Bracket that carries one lift motor at the end of a drone's boom. Datum: rotor axis at the motor's seat; y toward the boom, z up.

- Motor: four M4 threads, 6.5 deep, on a 30 circle. Its spinning bell is 56 across and starts 5 above the seat. A lead 7 thick leaves it toward the boom at z -0.5, from y 21.
- Boom: carbon tube 20 x 16, ending at y 35, its axis at z 4. The lead runs on inside it. Cross holes for M3 pins are at y 46 on top, and at y 60 on top and below.
- Blades sweep from about 29 above the seat.
- Thrust up to 91 N, torque up to 3.5 N m, at 7000 rpm.
- Eight in each aircraft, 192 a year.

The motor's seat must stay square to the boom, and the pod also takes the motor's heat, so I mill it from 6061. At 192 a year a casting would still need its seat and bore machined.

A dish 56 across and 11 thick carries the motor. The screw heads sink 5 into it, which leaves 6 under them. The dish runs out to a socket that starts at y 30, so it clears the bell by 2. The socket is bored 20.1 and 33 deep, for a glued joint. Two flats, 26.2 apart, give the three M3 pins a square start; their threads cross a wall of 3.

The lead lies in a channel 7.5 wide from the motor into the boom. The weak section is at y 30, where dish and socket meet only from z 0 down to -9.1, and the round socket narrows there from 26 wide to 6.5. Less the channel, that leaves a section modulus of 190 mm3, and 91 N x 30 mm gives 14 MPa. There is a 12 mm hole in the middle of the dish.

The model, in build123d:

```python
"""Motor pod."""

import math
from collections import namedtuple
from build123d import *

LOW, MID = Align.MIN, Align.CENTER
ADD, CUT, KEEP = Mode.ADD, Mode.SUBTRACT, Mode.INTERSECT
AHEAD = (0, -1, 0)
DOWN = (0, 0, -1)
PITCH = {3: 0.5, 4: 0.7, 5: 0.8, 6: 1.0, 8: 1.25, 12: 0.75}
CLEAR = {3: 3.4, 4: 4.5, 5: 5.5, 6: 6.6, 8: 8.4, 12: 12.4}
Bore = namedtuple("Bore", "at along d depth tap through", defaults=(False, True))


def boss(d, at, along, length, mode=ADD):
    """A cylinder that starts at a point."""
    with Locations(Plane(at, z_dir=along)):
        Cylinder(d / 2, length, align=(MID, MID, LOW), mode=mode)


def drilled_depth(hole):
    return hole.depth + 3 * PITCH[hole.d] * (hole.tap and not hole.through)


def drill(holes):
    """Plain and tapped holes; a blind thread is drilled three pitches deeper."""
    for hole in holes:
        boss(hole.d, hole.at, hole.along, hole.depth, CUT)
        if hole.tap and not hole.through:
            boss(hole.d - PITCH[hole.d], hole.at, hole.along, drilled_depth(hole), CUT)


def circle_of(d, count, first=0):
    return [(d / 2 * math.cos(a), d / 2 * math.sin(a)) for a in (math.radians(first + 360 * k / count) for k in range(count))]


def station(y):
    """The sketch plane across the boom at y, with z up."""
    return Plane.XZ.offset(-y)


BOOM_Z = 420
BOOM = (20, 16)
POD_D, POD_T, POD_SEAT_Z = 56, 11, 416
SOCKET_D, SOCKET_FLAT, SOCKET_YS, SOCKET_FLOOR, POD_NECK = 27, 13.1, (30, 68), 35, 15.5
SOCKET_UP = BOOM_Z - POD_SEAT_Z
POD_LEAD_D, POD_LEAD_Z, POD_LEAD_END = 7.5, -0.5, 20  # the motor's lead passes 2 under the bell
POD_PINS = [(46, 1), (60, 1), (60, -1)]  # y along the socket; above or below
MOTOR_BOLTS, MOTOR_HEAD_SINK = circle_of(30, 4, 45), 5
POD_PIN_HOLES = [Bore((0, y, SOCKET_UP + s * SOCKET_FLAT), (0, 0, -s), 3, 4.5, True) for y, s in POD_PINS]


def pod_outline():
    """The motor's dish, drawn out to the socket."""
    r, neck = POD_D / 2, (POD_NECK, SOCKET_YS[0])
    angle = math.atan2(neck[1], neck[0]) - math.acos(r / math.hypot(*neck))
    touch = (r * math.cos(angle), r * math.sin(angle))
    with BuildSketch() as outline:
        with BuildLine():
            ThreePointArc((-touch[0], touch[1]), (0, -r), touch)
            Polyline(touch, neck, (-neck[0], neck[1]), (-touch[0], touch[1]))
        make_face()
    return outline.sketch


def socket_outline():
    with BuildSketch() as outline:
        with Locations((0, SOCKET_UP)):
            Circle(SOCKET_D / 2)
            Rectangle(SOCKET_D + 2, 2 * SOCKET_FLAT, mode=KEEP)
    return outline.sketch


with BuildPart() as part:
    extrude(pod_outline(), amount=POD_T, dir=DOWN)
    with BuildSketch(station(SOCKET_YS[1])):
        add(socket_outline())
    extrude(amount=SOCKET_YS[1] - SOCKET_YS[0])
    boss(BOOM[0] + 0.1, (0, SOCKET_YS[1], SOCKET_UP), AHEAD, SOCKET_YS[1] - SOCKET_FLOOR, CUT)
    chamfer(part.edges().filter_by(GeomType.CIRCLE).group_by(Axis.Y)[-1].sort_by(SortBy.RADIUS)[0], 0.5)
    boss(POD_LEAD_D, (0, SOCKET_FLOOR, POD_LEAD_Z), AHEAD, SOCKET_FLOOR - POD_LEAD_END, CUT)
    with Locations(Plane((0, 0, -POD_T), z_dir=DOWN)), Locations(*MOTOR_BOLTS):
        CounterBoreHole(CLEAR[4] / 2, 4, MOTOR_HEAD_SINK, POD_T)
    boss(12, (0, 0, 0), DOWN, POD_T, CUT)
    drill(POD_PIN_HOLES)

result = part.part
```
